A toy quadcopter carries its lithium pouch cell beneath the circuit board, and something has to hold it there. Datum: the board's flat underside, measuring downwards.

- The cell weighs 3.3 g and is 17 × 20 × 5.5 mm. Its flat top face is 14 × 13.2 mm; beyond that the pouch's edges are rounded or taped.
- Under the cell's middle, where it swells most, the housing's floor is 6.85 mm below the board. Leave at least 0.7 mm free there.
- Nothing hard or sharp may press on the pouch.
- The cell stays put through landings and bumps, without screws or clips.
- Fitted by hand in one motion.
- 200,000 a year, indoor use.

With 6.85 mm between board and floor and 5.5 taken by the cell, 1.35 mm is left for the fixing and the swelling together. Foam tape with adhesive on both faces, 0.5 mm thick, leaves 0.85 mm under the cell's middle and puts a soft layer between pouch and board.

The pad is 12 × 13 mm, which keeps it on the pouch's 14 × 13.2 mm flat and off the rounded edges, where it would not bond. Its area is about 155 mm². The cell weighs 0.032 N, so the steady pull on the adhesive is only 0.2 kPa and the rest is reserve for bumps.

The outline is a plain rectangle with 1 mm corner radii, cut from tape on a steel-rule die. The rounded corners give peeling no sharp point to start from.

The part in build123d (millimetres):

```python
"""Cell foam. Z points up: the face on the cell is at Z = 0, the board's underside at Z = 0.5."""

from build123d import *

FOAM_W, FOAM_L, FOAM_T, FOAM_CORNER = 12, 13, 0.5, 1

with BuildPart() as foam:
    with BuildSketch():
        RectangleRounded(FOAM_W, FOAM_L, FOAM_CORNER)
    extrude(amount=FOAM_T)

result = foam.part
```
